- Carries one finger of a three-jaw air gripper and slides radially, 10.2 mm outward from closed.
- Datum: gripper axis and slot floor, jaw closed.
- Body: T-slot 28.98 wide and 12.98 high after coating, with a 15 mm neck above. The jaw enters from outside.
- Finger: seat 14 wide at height 27; 8 mm key, 4 deep, centred at radius 36.25; two M6 screws 21 apart about it.
- Cam: T-shaped head leaning 38° from the axis, outer face crossing the floor at radius 21.4; wings 14 wide and 3.35 thick on a 6 mm web. It reaches height 6 closed and rises 13.
- Cover plate: underside at height 19.5; its 15 mm notch starts at radius 18.2. The gap under it must stay covered.
- Loads: radially ±500 N, worst ±1,800 N, 50 above the seat; axially from the cam, 2.8 kN down or 3.0 kN up.
- Greased, some dust. 1,800 a year.

Sliding under load on both foot and hook calls for a hard skin over a tough core: 16MnCr5, milled from flat bar and case hardened, with the guide faces ground. The finger threads are kept soft.

The foot is 28.925 × 12.925 mm, for 0.05 mm of play, and runs from radius 7 to 53.5 to resist tipping. No grinding wheel reaches the slanted T-slot, so it stays as hardened, 3.5 mm deep for a 3.35 mm head.

Its lips are 4 mm thick. The cam's pull of 2.8 kN is 2,827 / sin 38° = 4,590 N square to the ramp, or 2,300 N a lip. At a 2.6 mm lever over 7.4 mm of contact that bends the lip with about 300 MPa, which the hardened steel carries.

The inner step is 19.1 mm high, 0.4 mm below the cover. Fully open, it still reaches 1 mm under the cover's edge.

The part in OpenSCAD (millimetres):

```openscad
// Jaw.

$fn = 96;
eps = 0.01;

RAMP_ANGLE = 38;                    // from the axis
EDGE = 0.5;
MOUTH = 1.1;                        // countersink of a tapped or reamed hole, in diameters
DRILL_POINT = 140;
COAT = 0.025;                       // hard anodising of body and piston; a hole closes and a shaft grows by as much
BODY_H = 77;
SLOT_Z = 55;                        // floor, width and height of the jaws' T-slots
SLOT_W = 29;
SLOT_H = 13;
PLATE_T = 2.5;
PLATE_Z = BODY_H - PLATE_T;
GUIDE_PLAY = 0.05 + COAT;           // slot +-0.02, coat and foot +-0.005 each: any jaw runs in any body with 0.02 to 0.08
FOOT_W = SLOT_W - GUIDE_PLAY;
FOOT_H = SLOT_H - GUIDE_PLAY;
JAW_W = 14;                         // width h9, for the finger
JAW_H = 27;
ROOT_R = 0.5;
PAD_IN = 19;
JAW_OUT = 53.5;
KEY_X = (PAD_IN + JAW_OUT) / 2;     // cross slot H9, for the finger's key
KEY_W = 8;
KEY_DEPTH = 4;
FINGER_PITCH = 21;
FINGER_THREAD = 6;
FINGER_THREAD_L = 12;
THREAD_PITCH = 1.0;
THREAD_CORE = 5.0;
NOSE_IN = 7;
NOSE_H = PLATE_Z - SLOT_Z - 0.4;    // the step that stays under the plate over the whole stroke
FOOT_LEAD = 3.5;                    // leads the foot in, and clears the next jaw
RAMP_R = 21.5;                      // where the ramp meets the slot's floor
HOOK_W = 15.5;                      // the slot in the jaw
HOOK_T = 3.5;
HOOK_NECK = 6.5;
LIP_T = 4;
LIP_END = (RAMP_R - NOSE_IN - (HOOK_T + EDGE) * cos(RAMP_ANGLE)) / sin(RAMP_ANGLE);  // up the ramp, where the lips end in a land
LIP_LEAD = 0.8;                     // leads the web in between the lips

JAW_L = JAW_OUT - NOSE_IN;


function point_length(d) = d / 2 / tan(DRILL_POINT / 2);

// How deep the tap drill's full diameter goes for a thread of that length.
function drilled_depth(length) = length + 2 * THREAD_PITCH;

// Square to a ramp: x across it, y from its face toward the gripper's axis, z up its slope.
module on_ramp() {
    translate([RAMP_R, 0, 0])
        rotate([0, -RAMP_ANGLE, 0])
            rotate([0, 0, 90])
                children();
}

// The room of a blind hole below z = 0: countersink, tapped or reamed length, the drilled rest and its point.
module blind_hole(d, length, core, deep) {
    sink = d * (MOUTH - 1) / 2;
    rotate_extrude()
        polygon([
            [0, eps], [0, -deep - point_length(core)], [core / 2, -deep],
            [core / 2, -length], [d / 2, -length], [d / 2, -sink],
            [d / 2 + sink, 0], [d / 2 + sink, eps]
        ]);
}

module tapped_hole(d, length) {
    blind_hole(d, length, THREAD_CORE, drilled_depth(length));
}

// A bar of convex section, chamfered around its far end.
module bar() {
    hull() {
        linear_extrude(JAW_L - EDGE) children();
        linear_extrude(JAW_L) offset(delta = -EDGE) children();
    }
}

module foot_section() {
    hull() {
        translate([-FOOT_W / 2 + EDGE, 0]) square([FOOT_W - 2 * EDGE, FOOT_H]);
        translate([-FOOT_W / 2, EDGE]) square([FOOT_W, FOOT_H - 2 * EDGE]);
    }
}

// Fillet between foot and upright, widening with the chamfer at the far end.
module root_fillet() {
    translate([JAW_W / 2 + ROOT_R, FOOT_H + ROOT_R, 0])
        difference() {
            size = ROOT_R + 2 * EDGE;
            translate([-size, -size, 0]) cube([size, size, JAW_L]);
            translate([0, 0, -eps]) cylinder(r = ROOT_R, h = JAW_L + eps);
            translate([0, 0, JAW_L - EDGE])
                cylinder(r1 = ROOT_R, r2 = ROOT_R + EDGE + eps, h = EDGE + eps);
        }
}

// Inverted T: foot and upright
module inverted_t() {
    translate([NOSE_IN, 0, 0])
        rotate([90, 0, 90]) {
            bar() foot_section();
            bar() translate([-JAW_W / 2, 0]) square([JAW_W, JAW_H]);
            for (side = [0, 1])
                mirror([side, 0, 0]) root_fillet();
        }
}

difference() {
    inverted_t();

    // Lead-in at the inner end of the foot
    for (side = [-1, 1])
        translate([NOSE_IN, side * FOOT_W / 2, -eps])
            cylinder(r = FOOT_LEAD, h = FOOT_H + 2 * eps, $fn = 4);

    // Step under the plate, and the cross slot that leaves two pads
    translate([0, -JAW_W, NOSE_H])
        cube([PAD_IN, 2 * JAW_W, JAW_H]);
    translate([KEY_X - KEY_W / 2, -JAW_W, JAW_H - KEY_DEPTH])
        cube([KEY_W, 2 * JAW_W, 2 * KEY_DEPTH]);
    for (x = [PAD_IN, KEY_X - KEY_W / 2, KEY_X + KEY_W / 2])
        translate([x, 0, JAW_H])
            rotate([90, 0, 0])
                cylinder(r = EDGE, h = 2 * JAW_W, center = true, $fn = 4);
    for (side = [-1, 1]) {
        translate([0, side * JAW_W / 2, JAW_H])
            rotate([0, 90, 0])
                cylinder(r = EDGE, h = JAW_OUT + 1, $fn = 4);
        translate([PAD_IN, side * JAW_W / 2, NOSE_H])
            cylinder(r = EDGE, h = JAW_H, $fn = 4);
    }
    for (side = [-1, 1])
        translate([KEY_X + side * FINGER_PITCH / 2, 0, JAW_H])
            tapped_hole(FINGER_THREAD, FINGER_THREAD_L);

    // Slanted T-slot: its floor is pushed to open, its lips are pulled to close
    on_ramp()
        linear_extrude(2 * JAW_OUT, center = true) {
            translate([-HOOK_W / 2, 0]) square([HOOK_W, HOOK_T]);
            translate([-HOOK_NECK / 2, 0]) square([HOOK_NECK, HOOK_T + LIP_T + eps]);
            translate([-FOOT_W, HOOK_T + LIP_T]) square([2 * FOOT_W, RAMP_R]);
        }

    // The lips end in a land, and flare toward it
    on_ramp()
        translate([0, HOOK_T - EDGE, LIP_END])
            rotate([-90, 0, 0])
                linear_extrude(LIP_T) {
                    flare = HOOK_NECK / 2 + LIP_LEAD;
                    polygon([
                        [-FOOT_W, -LIP_T], [FOOT_W, -LIP_T], [FOOT_W, 0],
                        [flare, 0], [0, flare], [-flare, 0], [-FOOT_W, 0]
                    ]);
                }
}
```
